A plasma torch works as close as 60 mm to the side of a cutting carriage, and the painted aluminium wall there needs protection from radiant heat and spatter. Positions are (along, up) in mm from one datum on the plate. The wall runs from −22 to 383 along and up to 137. It has M4 threads at (3, 46), (64, 127), (345, 104) and (345, 30), each with a 5 mm spacer.

A 22 mm arm sticks out through the wall at (20, 102). It carries the torch holder, so the shield must come off without removing the arm. An 84 mm wheel at (288, 48) stands 6.2 mm out from the wall, and a 64 mm wheel at (62, 38), with the screw in its middle, stands 4.4 mm out. With the arm fully in and the torch upright, the torch holder's protractor, 33 to 45 along, comes to 8.6 mm from the wall, so keep everything in its way within that. We build 400 carriages a year.

A flat sheet on the spacers leaves an air gap of 5 mm, so the wall isn't heated by contact. I choose 2 mm mild steel, laser-cut and zinc plated bright to throw heat back. Spatter that would mark aluminium does little to it. Its outer face is 7 mm from the wall, 1.6 mm short of the protractor. M4 button heads, 2.2 mm high, reach 9.2 mm, but the nearest, at (64, 127), is 15 mm to one side of the protractor.

The outline follows the wall but stops 20 mm above the datum. The larger wheel stands 1.2 mm past the sheet's inner face, so it gets an 88 mm arch. The smaller one, with its screw, ends 0.6 mm short of the sheet and stays covered.

A closed hole would trap the arm. Instead a 29 mm slot starts round the arm, 3.5 mm clear of it, and runs up at a slant through the near top corner. With four screws out, the shield slides away past the arm. If the carriage stands on the plate, draw the shield clear of the larger wheel and swing its far end up by 50° round the arm first: straight along the slot it would have to drop 35 mm, and it has only 20, or 14 with the wheels on bare plate. Four 4.5 mm holes match the threads.

The model, in FreeCAD:

```python
"""Heat shield."""

from math import cos, radians, sin, tan
import FreeCAD as App
import Part
from FreeCAD import Vector

CLEAR = {3: 3.4, 4: 4.5, 5: 5.5, 6: 6.6}
SHEET = 2
RUNNER_T = 10
SINK = 4
TREAD_Z = RUNNER_T - SINK
WHEEL_D = 84
AXLE_Y, AXLE_Z = 288, TREAD_Z + WHEEL_D / 2
BELLY = TREAD_Z + 8
NOSE_Y = -21
CHIN_Z = 52
BROW_Y = 6
CREASE_Y = 65
DECK_Z = 136
TAIL_Y = 366
SIDE_OUTLINE = [(19, BELLY, 4), (368, BELLY, 4), (378, 75, 30), (383, 122, 5), (364, 134, 5), (278, 113, 40), (220, 107, 40),
                (CREASE_Y, DECK_Z + 1, 20), (BROW_Y, DECK_Z + 1, 5), (NOSE_Y - 1, 126, 4), (NOSE_Y - 1, CHIN_Z, 5)]
ARCH_GAP = 2  # round the larger wheel
SHIELD_Z = 20
SHIELD_SLOT = 29
SHIELD_SLOT_ANGLE = 131
SHIELD_SCREWS = [(3, 46), (64, 127), (345, 104), (345, 30)]
ARM_Y = 20
ARM_Z = 102


def polar(radius, angle):
    return Vector(radius * cos(radians(angle)), radius * sin(radians(angle)), 0)


def outline(corners):
    """A closed face through corners (x, y) or (x, y, radius)."""
    points = [Vector(corner[0], corner[1], 0) for corner in corners]
    arcs = []
    ends = []
    for i, corner in enumerate(corners):
        point = points[i]
        if len(corner) < 3:
            ends.append((point, point))
            arcs.append(None)
            continue
        radius = corner[2]
        back = (points[i - 1] - point).normalize()
        ahead = (points[(i + 1) % len(points)] - point).normalize()
        half = back.getAngle(ahead) / 2
        reach = radius / tan(half)
        start, end = point + back * reach, point + ahead * reach
        middle = point + (back + ahead).normalize() * (radius / sin(half) - radius)
        ends.append((start, end))
        arcs.append(Part.Arc(start, middle, end).toShape())
    edges = []
    for i, arc in enumerate(arcs):
        edges.append(Part.LineSegment(ends[i - 1][1], ends[i][0]).toShape())
        if arc:
            edges.append(arc)
    return Part.Face(Part.Wire(edges))


def upright_edges(shape):
    return [e for e in shape.Edges if e.BoundBox.ZLength > SHEET / 2]


blank = outline([*SIDE_OUTLINE[:-3], (NOSE_Y - 1, DECK_Z + 1), SIDE_OUTLINE[-1]])
shield = blank.extrude(Vector(0, 0, SHEET))
shield = shield.cut(Part.makeBox(4 * TAIL_Y, SHIELD_Z, SHEET, Vector(-2 * TAIL_Y, 0, 0)))

arch = Part.makeCylinder(WHEEL_D / 2 + ARCH_GAP, SHEET, Vector(AXLE_Y, AXLE_Z, 0))
arch.rotate(Vector(AXLE_Y, AXLE_Z, 0), Vector(0, 0, 1), -90)  # seam in the open side of the arch
shield = shield.cut(arch).removeSplitter()
shield = shield.makeFillet(2, [e for e in upright_edges(shield) if abs(e.CenterOfMass.y - SHIELD_Z) < 0.001])

# it comes off past the arm
r = SHIELD_SLOT / 2
slot = Part.Face(Part.Wire([
    Part.Arc(Vector(0, r, 0), Vector(-r, 0, 0), Vector(0, -r, 0)).toShape(),
    Part.LineSegment(Vector(0, -r, 0), Vector(2 * SHIELD_SLOT, -r, 0)).toShape(),
    Part.LineSegment(Vector(2 * SHIELD_SLOT, -r, 0), Vector(2 * SHIELD_SLOT, r, 0)).toShape(),
    Part.LineSegment(Vector(2 * SHIELD_SLOT, r, 0), Vector(0, r, 0)).toShape(),
])).extrude(Vector(0, 0, SHEET))
slot.Placement = App.Placement(Vector(ARM_Y, ARM_Z, 0), App.Rotation(Vector(0, 0, 1), SHIELD_SLOT_ANGLE))
shield = shield.cut(slot)
mouth = Vector(ARM_Y, ARM_Z, SHEET / 2) + polar(40, SHIELD_SLOT_ANGLE)
shield = shield.makeFillet(1.5, sorted(upright_edges(shield), key=lambda e: e.CenterOfMass.distanceToPoint(mouth))[:2])

for x, y in SHIELD_SCREWS:
    shield = shield.cut(Part.makeCylinder(CLEAR[4] / 2, SHEET, Vector(x, y, 0)))

result = shield
Part.show(result)
```
